- Joins a roll drive's reducer to its front bearing, as a cartridge that slides into a robot's elbow.
- Datum: the elbow's front face, on the roll axis; forward is positive.
- Elbow: 90 mm bore, 19 deep, widening to 94 at 22; eight M4 on a 99 circle, straddling the vertical; 5 mm dowel at radius 49.5, level with the axis on the side away from the grommet. Its outside is 110 across.
- Reducer: 70 mm body, flange seat at -106, eight M4 on a 79 circle.
- Bearing 45 × 75 × 16 from -2 to 14; seal 75 × 7 in front of it.
- Inside, flat cables wind out to radius 34. They leave through an oblong grommet, 48 × 12 mm and 7 thick, at -45, 20 above the axis, facing sideways. It is fitted through a 50 × 22 hatch in the elbow's side, and must not slip inward.
- The turning forearm begins at 26. A 6 mm stop pin at radius 44, straight above the axis, stands 6 mm out from 24 and bears at least 1.7 kN.
- Dusty air at the back. 300 a year.

Bearing and reducer must share one axis, so the sleeve is turned from 6061-T6 bar, then drilled and milled.

The 70 mm bore takes the reducer's body and leaves the cables a millimetre beyond their 34 mm radius. The outside is 88.6 mm, which passes the elbow's bore and gives a 9.3 mm wall, enough for M4 threads on the 79 circle. Only the last 15 mm behind the flange are turned to fit the 90 mm bore, so the sleeve slides in freely until it is nearly home.

The flange is 110 mm across and 24 thick. It holds bearing and seal in one seat, 0.02 mm under size to grip them, and sinks the screw heads 8 mm. The stop pin is pressed 14 mm deep into a 5.98 mm reamed hole.

The cable window is 48 × 12 outside and 45 × 9 inside. The ledge between them, within the wall, holds the grommet.

The model, in CadQuery:

```python
"""J4 sleeve; J4 is the roll axis. X runs forward along it and Z up. The elbow's front face lies at x = 188, and the cables leave toward +Y."""

import math
import cadquery as cq


def polar(r, angle):
    return r * math.cos(math.radians(angle)), r * math.sin(math.radians(angle))


def circle_of(count, across):
    """A screw circle that straddles the axes."""
    return [polar(across / 2, 360 * (k + 0.5) / count) for k in range(count)]


FIT = 0.04  # play of a pilot in its bore, taken off the pilot
PRESS = 0.02  # a bearing's outer ring in its seat, N7
LEAD = 0.5  # lead-in chamfer
DOWEL = 5
POINT = 140  # drill point

WAVE_BODY_R = 70 / 2
WAVE_CASE_CIRCLE = 79
WAVE_BODY = 27
WAVE_LENGTH = 33
NOSE_R = 55
NOSE_FACE = 188
NOSE_PILOT = 90
J4_MOTOR, J4_PLATE = 62, 14
J4_OUTPUT = J4_MOTOR + J4_PLATE + WAVE_LENGTH
SLEEVE_BACK, SLEEVE_FRONT, J4_BEARING = J4_OUTPUT - WAVE_BODY, 212, 186
SLEEVE_R = 44.3
BEARING_6009 = (45, 75, 16)
FLAT_SEAT = (48, 12)
FLAT_WAY = (45, 9)
SLEEVE_WINDOW, SLEEVE_WINDOW_DEEP = cq.Plane((143, 33, 20), (1, 0, 0), (0, 1, 0)), 10
J4_STOP_R = 44
J4_STOP_PIN = (6, 20)
J4_STOP_OUT = 6


def drill(d, depth, tap=None):
    """A pointed drill that goes down from the origin; tap is the thread's diameter and depth."""
    tip = d / 2 / math.tan(math.radians(POINT / 2))
    mouth = [(tap[0] / 2, 0), (tap[0] / 2, -tap[1]), (d / 2, -tap[1])] if tap else [(d / 2, 0)]
    profile = [(0, 0), *mouth, (d / 2, -depth), (0, -depth - tip)]
    return cq.Workplane("XZ").polyline(profile).close().revolve(360, (0, 0), (0, 1)).val()


pilot_r = (NOSE_PILOT - FIT) / 2
seat_r = (BEARING_6009[1] - PRESS) / 2

SLEEVE_TURNED = [
    (SLEEVE_BACK + LEAD, WAVE_BODY_R),
    (SLEEVE_BACK, WAVE_BODY_R + LEAD),
    (SLEEVE_BACK, SLEEVE_R - LEAD),
    (SLEEVE_BACK + LEAD, SLEEVE_R),
    (NOSE_FACE - 17, SLEEVE_R),
    (NOSE_FACE - 15, pilot_r),
    (NOSE_FACE, pilot_r),
    (NOSE_FACE, NOSE_R - LEAD),
    (NOSE_FACE + LEAD, NOSE_R),
    (SLEEVE_FRONT - LEAD, NOSE_R),
    (SLEEVE_FRONT, NOSE_R - LEAD),
    (SLEEVE_FRONT, seat_r + 1),
    (SLEEVE_FRONT - 1, seat_r),
    (J4_BEARING, seat_r),
    (J4_BEARING, WAVE_BODY_R),
]

sleeve = cq.Workplane("XY").polyline(SLEEVE_TURNED).close().revolve(360, (0, 0), (1, 0))

# cable window
sleeve = sleeve.cut(cq.Workplane(SLEEVE_WINDOW).slot2D(*FLAT_SEAT).extrude(SLEEVE_WINDOW_DEEP))
sleeve = sleeve.cut(cq.Workplane(SLEEVE_WINDOW).slot2D(*FLAT_WAY).extrude(-SLEEVE_WINDOW_DEEP))

# M4 taps for the wave gear's case
tap = drill(3.3, 12 + 3 * 0.7, (4, 12))
sleeve = sleeve.cut(
    cq.Workplane(cq.Plane((SLEEVE_BACK, 0, 0), (0, 1, 0), (-1, 0, 0)))
    .pushPoints(circle_of(8, WAVE_CASE_CIRCLE))
    .eachpoint(lambda loc: tap.moved(loc), True)
)

# M4 screws and dowel into the elbow
sleeve = (
    sleeve.copyWorkplane(cq.Workplane("YZ", origin=(SLEEVE_FRONT, 0, 0)))
    .pushPoints(circle_of(8, 99))
    .cboreHole(4.5, 7.5, 8, SLEEVE_FRONT - NOSE_FACE + 0.5)
    .copyWorkplane(cq.Workplane("YZ", origin=(SLEEVE_FRONT, 0, 0)))
    .pushPoints([(-49.5, 0)])
    .hole(DOWEL, SLEEVE_FRONT - NOSE_FACE + 0.5)
)

# an undersize dowel reamer keeps the pin tight
stop = drill(J4_STOP_PIN[0] - PRESS, J4_STOP_PIN[1] - J4_STOP_OUT + 1)
sleeve = sleeve.cut(
    cq.Workplane("YZ", origin=(SLEEVE_FRONT, 0, 0))
    .pushPoints([(0, J4_STOP_R)])
    .eachpoint(lambda loc: stop.moved(loc), True)
)

result = sleeve
```
